The tyre of a small robot slides onto its wheel from the inboard side. Something removable must then hold it there.

- The wheel's inboard end is a flat aluminium face, 96 mm inside and 102 mm outside diameter. At six M3 threads on a 96 mm circle it widens inward to 90 mm.
- The tyre's bead stands 2 mm proud of that face until it is squeezed home. Its flat side reaches out to 126 mm diameter, where the sidewall begins to bulge.
- Skidding turns push the tyre sideways with up to 157 N.
- A fixed housing, 52 mm in diameter, passes through the middle. There is 10 mm of free depth inboard of the face.
- Technicians take the piece off to change tyres.
- Indoors, with some damp and floor dirt.
- 800 a year, four to a robot.

A flat ring does this, screwed on with six M3 screws that also draw the bead in by its last 2 mm. It is 124 mm across, so it supports nearly all of the bead's flat side and stays short of the bulge.

The bore is 86 mm, smaller than the wheel's 90 mm. With 3.4 mm holes on the 96 mm circle, that leaves 3.3 mm of metal inside each hole. A 90 mm bore would leave 1.3 mm. The fixed housing is still 17 mm away.

I choose 3 mm 5052 sheet: it resists damp, and laser cutting makes ring and holes in one step. Powder coating protects it from floor dirt.

The part in build123d (millimetres):

```python
"""Rim ring. The loose flange that holds the tyre on."""

from build123d import *

CLEAR = {2: 2.4, 3: 3.4, 4: 4.5, 5: 5.5, 6: 6.6, 10: 10.5}
RIM_FLANGE_D = 124
RIM_FLANGE = 3
RIM_BORE = 90
SPOKES = 6
RING_PCD = 96
DOWN = (Align.CENTER, Align.CENTER, Align.MAX)
CUT = Mode.SUBTRACT


def listed(places):
    return places if isinstance(places, list) else [places]


def ring(d, count, z=0, start=45):
    return [Rot(0, 0, start + k * 360 / count) * Pos(d / 2, 0, z) for k in range(count)]


def hole(places, d, depth):
    with Locations(*listed(places)):
        Cylinder(d / 2, depth, align=DOWN, mode=CUT)


with BuildPart() as flange:
    with BuildSketch():
        Circle(RIM_FLANGE_D / 2)
        Circle(RIM_BORE / 2 - 2, mode=CUT)
    extrude(amount=-RIM_FLANGE)
    hole(ring(RING_PCD, SPOKES, 0, 0), CLEAR[3], RIM_FLANGE)

result = flange.part
```
